We need an air outlet for the right side of the robot's top shell, where the bonnet steps up to the haunch. Coordinates are x from the middle (right is negative), y from the robot's middle toward the rear, and z from the floor.

Outer face of the 3 mm ABS shell, as corners (x, z) with radii 8, 70 and 28 mm:
- at y = 88: (−274, 476), (−237, 526), (−195, 568)
- at y = 124: (−274, 478), (−256, 543), (−196, 572)

The surface runs evenly between the two, and just ahead of y = 88 its section hardly changes. The shell has a vertical window of 40 × 22 mm, corners 7 mm, centred at x = −234, y = 106.

The outlet sits on this surface and covers the window. Warm air rises through it from the bay. Below the shell it must hold a foam pad of 37 × 19 × 10 mm, pushed in from underneath. It carries no load but gets wiped down. Make 20 a year.

The seat is a twisted surface that climbs 17 mm at the shoulder within 36 mm, and only 20 are needed. I print it in PA12 powder, which follows that surface without a tool or supports.

The visible part is a patch that stands 3 mm proud of the shell, 67 × 39 mm in plan, with its underside 0.15 mm off the surface for adhesive. Bonding avoids screws through the thin shell.

A duct drops through the window. Inside it measures 36 × 18 mm, so the foam pad is nipped by 1 mm each way. Its 1.7 mm walls make it 39.4 × 21.4 mm outside, which leaves 0.3 mm all round in the window and centres the patch while the glue sets. It runs down to z = 484, where the pad goes in.

Four slots of 5 × 17 mm open the patch above the duct, with 2 mm ribs between them. That is about half the duct's area, and it keeps fingers off the pad.

The part in CadQuery (millimetres):

```python
"""Scoop right."""

import math
import cadquery as cq

CREASE = dict(x=276, z=437)
DECK = dict(y=-230, z=537, slope=5.6)
SHELL = dict(lean=2, radii=(8, 70, 28), bond=0.15)
BONNET = [(-290, 456, 245, 502, 195), (-230, 459, 244, 506, 195), (-150, 463, 243, 511, 195), (-70, 467, 241, 516, 195),
          (10, 472, 239, 521, 195), (88, 476, 237, 526, 195)]
HAUNCH = (124, 478, 256, 543, 196)
SCOOP = dict(x=(203, 270), low=497, apron=6, lip=3, proud=3, window_x=234, slot=5, slots=(-13, -6, 1, 8))
FILTER = dict(duct=(36, 18), wall=1.7, low=484)
MAST = dict(top=1075)
Z = cq.Vector(0, 0, 1)


def tan(degrees):
    return math.tan(math.radians(degrees))


def outline(points, workplane):
    """A closed line through corners (u, v) or rounded corners (u, v, radius); the first corner is sharp."""
    line = workplane.moveTo(*points[0])
    for before, corner, after in zip(points, points[1:], points[2:] + points[:1]):
        if len(corner) == 2:
            line = line.lineTo(*corner)
            continue
        at, radius = cq.Vector(*corner[:2]), corner[2]
        back = (cq.Vector(*before[:2]) - at).normalized()
        on = (cq.Vector(*after[:2]) - at).normalized()
        half = back.getAngle(on) / 2
        start = at + back * (radius / math.tan(half))
        middle = at + (back + on).normalized() * (radius / math.sin(half) - radius)
        end = at + on * (radius / math.tan(half))
        line = line.lineTo(start.x, start.y).threePointArc((middle.x, middle.y), (end.x, end.y))
    return line.close()


def both_sides(points):
    return points + [(-p[0], *p[1:]) for p in reversed(points)]


def beside(points, by):
    """An open line of corners, moved to its left; rounded corners stay concentric."""
    ways = [(cq.Vector(*b[:2]) - cq.Vector(*a[:2])).normalized() for a, b in zip(points, points[1:])]
    moved = []
    for p, before, after in zip(points, ways[:1] + ways, ways + ways[-1:]):
        at = cq.Vector(*p[:2]) + Z.cross(before + after) * (by / (1 + before.dot(after)))
        radius = [r - by * math.copysign(1, before.cross(after).z) for r in p[2:]]
        moved.append((at.x, at.y, *radius))
    return moved


def shell_line(row, inset):
    """Half the top shell's section at a station, from the crease to the deck's edge."""
    y, belt, shoulder_x, shoulder_z, deck_x = row
    top = DECK["z"] + (y - DECK["y"]) * tan(DECK["slope"])
    corners = [(CREASE["x"] - SHELL["lean"], belt), (shoulder_x, shoulder_z), (deck_x, top)]
    line = beside([(CREASE["x"], CREASE["z"]), *((*p, r) for p, r in zip(corners, SHELL["radii"])), (0, top)], inset)
    return [(line[0][0], CREASE["z"]), *line[1:-1]]


def shell_body(inset):
    """What lies under the top shell's outer face, or this far inside it: bonnet and the step of the scoops."""
    def section(row):
        station = cq.Workplane("XZ", origin=(0, row[0] + inset / 3, 0))
        return outline(both_sides(shell_line(row, inset)), station).val()

    bonnet = cq.Solid.makeLoft([section(row) for row in BONNET])
    step = cq.Solid.makeLoft([section(row) for row in (BONNET[-1], HAUNCH)])
    return cq.Workplane(obj=bonnet).union(cq.Workplane(obj=step))


SCOOP_Y = (BONNET[-1][0] + HAUNCH[0]) / 2


def overlay(plan, proud, low):
    """A patch that lies on the top shell."""
    return (
        outline(plan, cq.Workplane("XY", origin=(0, 0, low)))
        .extrude(MAST["top"] - low)
        .intersect(shell_body(-proud))
        .cut(shell_body(-SHELL["bond"]))
    )


def make_scoop_left():
    (x0, x1), y0, y1 = SCOOP["x"], BONNET[-1][0] - SCOOP["apron"], HAUNCH[0] - SCOOP["lip"]
    plan = [(x0, y1 - 6), (x0 + 10, y0, 8), (x1 - 14, y0, 8), (x1, SCOOP_Y), (x1, y1), (x0, y1)]
    scoop = overlay(plan, SCOOP["proud"], SCOOP["low"])

    # a duct that holds the filter
    bore = (
        cq.Workplane("XY", origin=(SCOOP["window_x"], SCOOP_Y, FILTER["low"]))
        .rect(*FILTER["duct"])
        .extrude(MAST["top"] - FILTER["low"])
        .edges("|Z")
        .fillet(5)
    )
    duct = (
        cq.Workplane("XY", origin=(SCOOP["window_x"], SCOOP_Y, FILTER["low"]))
        .rect(*(side + 2 * FILTER["wall"] for side in FILTER["duct"]))
        .extrude(MAST["top"] - FILTER["low"])
        .edges("|Z")
        .fillet(5 + FILTER["wall"])
        .cut(bore)
        .intersect(shell_body(-SCOOP["proud"] / 2))
    )

    slots = (
        cq.Workplane("XY", origin=(SCOOP["window_x"], SCOOP_Y, 0))
        .pushPoints([(x, 0) for x in SCOOP["slots"]])
        .rect(SCOOP["slot"], FILTER["duct"][1] - 1)
        .extrude(MAST["top"])
        .edges("|Z")
        .fillet(2)
    )
    return scoop.union(duct).cut(slots)


result = make_scoop_left().mirror("YZ")
```
